- Left half of an eagle robot's body cover, from the drive plate to the tail.
- Datum: middle plane (x), stand axis (y, aft positive), crank line (h); mm.
- Front rim meets a plate at y -52. The plate's egg-shaped edge is about 160 wide and runs from h -95 to 66. M3 screws come through it at (x, h) = (73, 14) and (58, -54).
- The right half brings 3 mm pegs, 4 long, at (y, h) = (10, 63), (122, 65), (90, -80), and an M3 screw at (224, 29).
- Keep free: a swinging wing arm, its clip and its pin's head, y 65.8 to 92.5 above h 50; a tail post 9 wide and its leads, y 154 to 192; shoulder shafts and gear plate to y -25, up to 41 wide at the top.
- A 16 mm stand neck enters the belly at x = y = 0.
- Loads: a hand's grip and grass landings. It carries no drive force.
- Five a year; light, grey, bird-like.

A double-curved cover at five a year does not repay a mould, so it is printed in PA12 powder, sanded and painted grey. It carries no drive force, and the wall is 0.8 mm over most of its length, growing toward the tail tip.

Material is added only at the joints. Two lugs, 8 mm wide and 9 mm deep, stand at the front rim, and small bosses lie along the seam. The lugs and the rear boss take melted-in M3 inserts, in 4 mm holes 7.5 mm deep, since screws would soon strip threads in nylon. The peg holes are 3.7 mm for 3 mm pegs, which leaves room for printing error.

The top is cut away where things move or pass. The wing arm gets a slot from y 65 to 93, down to h 44. The tail post gets a round-ended slot, 8 mm to this side of the seam. A notch clears the shoulder shafts. Half of a 17 mm hole passes the stand's neck.

CAD program (build123d, mm):

```python
"""Left shell."""

from functools import cache
from math import cos, hypot, radians, sin
from build123d import *

M3_INSERT, INSERT_ROOM = (3, 4, 6), 1.5
MAIN_Y = -52
GEAR_Y = -25
SHELL_SCREWS = [(73, 14), (-73, 14), (58, -54), (-58, -54)]
BELLY_H = -92
LUG_W = 8
LUG_L = 24
LUG_DEPTH = 9
REAR_SCREW = (224, 29)
WELL_BOSS_D = 8.4
BODY_ROWS = [(MAIN_Y, 66, MAIN_Y, -95, 79), (0, 67, 0, -98, 77), (60, 69, 60, -92, 71), (120, 69, 120, -73, 61), (170, 65, 170, -45, 47),
             (205, 58, 205, -16, 31), (226, 47, 226, 10, 16), (233, 33, 233, 27, 2.5)]
BODY_EGG = 0.14
WALL = 0.8
ROCKER_SLOT, TAIL_SLOT, SHOULDER_NOTCH = (65, 93, 44), (152, 195, 16), (MAIN_Y, GEAR_Y + 2, 46)  # from y, to y, and the lowest h or the width
PEGS = [(10, 63), (122, 65), (90, -80)]
PEG_HOLE = 3.7
PEG_L = 4
PEG_BOSS = 6
SLEEVE_NECK = (16, 8)  # passes the shells and seats on the keel
UP = (Align.CENTER, Align.CENTER, Align.MIN)


def polar(origin, length, angle):
    return origin[0] + length * cos(radians(angle)), origin[1] + length * sin(radians(angle))


def ahead(at, y, turn=0):
    """On an axis along the bird, z toward the beak."""
    return Pos(at[0], y, at[1]) * Rot(90, 0, 0) * Rot(0, 0, turn)


def astern(at, y, turn=0):
    return ahead(at, y, turn) * Rot(180, 0, 0)


def beside(at, x, way=1):
    """On an axis across the keel, z toward the left (way 1) or the right."""
    return Location(Plane((x, *at), x_dir=(0, 1, 0), z_dir=(way, 0, 0)))


def skin_point(rows, egg, row, angle):
    """A point of a sculpted skin, between its rows and at an angle from the crown."""
    k = min(max(int(row), 0), len(rows) - 2)
    s, b, c = row - k, rows[k], rows[k + 1]
    a = rows[k - 1] if k else [2 * p - q for p, q in zip(b, c)]
    d = rows[k + 2] if k + 2 < len(rows) else [2 * q - p for p, q in zip(b, c)]
    y1, h1, y0, h0, half = (q + s / 2 * (r - p + s * (2 * p - 5 * q + 4 * r - t + s * (3 * (q - r) + t - p))) for p, q, r, t in zip(a, b, c, d))
    high = cos(radians(angle))
    return Vector(half * sin(radians(angle)) * (1 + egg * high), (y1 + y0 + (y1 - y0) * high) / 2, (h1 + h0 + (h1 - h0) * high) / 2)


def skin_ring(rows, egg, row, count, lift):
    """A flat section of the skin, lifted off it by lift(point, row, angle)."""
    flat = (skin_point(rows, egg, row, 0) - skin_point(rows, egg, row, 180)).cross(Vector(1, 0, 0)).normalized()
    points = []
    for k in range(count):
        angle = (360 * k / count + 90) % 360 - 180
        point = skin_point(rows, egg, row, angle)
        out = (skin_point(rows, egg, row, angle + 0.1) - skin_point(rows, egg, row, angle - 0.1)).cross(flat).normalized()
        along = skin_point(rows, egg, row + 0.001, angle) - point
        points.append(point + out * lift(point, row, abs(angle)) * min(hypot(1, along.dot(out) / along.dot(flat)), 4))
    return Wire([Edge.make_spline(points, periodic=True, parameters=list(range(count + 1)))])


def skin(rows, egg, first, last, sections, count, lift):
    return Solid.make_loft([skin_ring(rows, egg, first + (last - first) * k / sections, count, lift) for k in range(sections + 1)])


@cache
def body_skin():
    return skin(BODY_ROWS, BODY_EGG, 0, 7, 21, 24, lambda *_: 0)


@cache
def body_room():
    return skin(BODY_ROWS, BODY_EGG, -1 / 3, 19 / 3, 20, 24, lambda point, row, _: -WALL - 0.4 * max(0, row - 5.5))


def strip(start, angle, length, width, ends=SlotOverall):
    """A bar in plan from start along the angle."""
    with BuildSketch() as sketch:
        with Locations(Pos(*polar(start, length / 2, angle)) * Rot(0, 0, angle)):
            ends(length, width)
    return sketch.sketch


def insert_hole(insert):
    """Radius and depth of the hole that an insert is melted into."""
    return insert[1] / 2, insert[2] + INSERT_ROOM


@cache
def half_shell():
    screws = SHELL_SCREWS[::2]
    with BuildPart() as room:
        add(body_room())
        # Lugs at the rim, and bosses along the seam
        for screw in screws:
            extrude(astern(screw, MAIN_Y) * strip((-LUG_W / 2, 0), 0, LUG_L, LUG_W), LUG_DEPTH, mode=Mode.SUBTRACT)
        with Locations(beside(REAR_SCREW, -1)):
            Cylinder(WELL_BOSS_D / 2, 40, align=UP, mode=Mode.SUBTRACT)
        for peg in PEGS:
            extrude(beside(peg, -1) * strip((0, -PEG_BOSS / 2 * (1 if peg[1] > 0 else -1)), 90 if peg[1] > 0 else -90, 16, PEG_BOSS), 7, mode=Mode.SUBTRACT)
    with BuildPart() as shell:
        add(body_skin())
        add(room.part, mode=Mode.SUBTRACT)
        Box(200, 600, 300, align=(Align.MIN, Align.CENTER, Align.CENTER), mode=Mode.INTERSECT)
        # Slots for the rear rocker and the tail root, and the hole for the stand
        with Locations((0, *ROCKER_SLOT[::2])):
            Box(200, ROCKER_SLOT[1] - ROCKER_SLOT[0], 40, align=(Align.CENTER, Align.MIN, Align.MIN), mode=Mode.SUBTRACT)
        extrude(Plane.XY.offset(ROCKER_SLOT[2]) * strip((0, TAIL_SLOT[0]), 90, TAIL_SLOT[1] - TAIL_SLOT[0], TAIL_SLOT[2]), 40, mode=Mode.SUBTRACT)
        with Locations((0, 0, BELLY_H)):
            Hole(SLEEVE_NECK[0] / 2 + 0.5, 15)
        with Locations(*[ahead(screw, MAIN_Y) for screw in screws]):
            Hole(*insert_hole(M3_INSERT))
        # Room for the shoulder shafts and the top of the gear plate
        with BuildSketch(Plane.XY.offset(ROCKER_SLOT[2])):
            with Locations((0, SHOULDER_NOTCH[0])):
                RectangleRounded(SHOULDER_NOTCH[2], 2 * (SHOULDER_NOTCH[1] - SHOULDER_NOTCH[0]), 2)
        extrude(amount=40, mode=Mode.SUBTRACT)
    return shell.part


with BuildPart() as shell:
    add(half_shell())
    with Locations(*[beside(peg, 0, -1) for peg in PEGS]):
        Hole(PEG_HOLE / 2, PEG_L + 0.5)
    with Locations(beside(REAR_SCREW, 0, -1)):
        Hole(*insert_hole(M3_INSERT))

result = shell.part
```
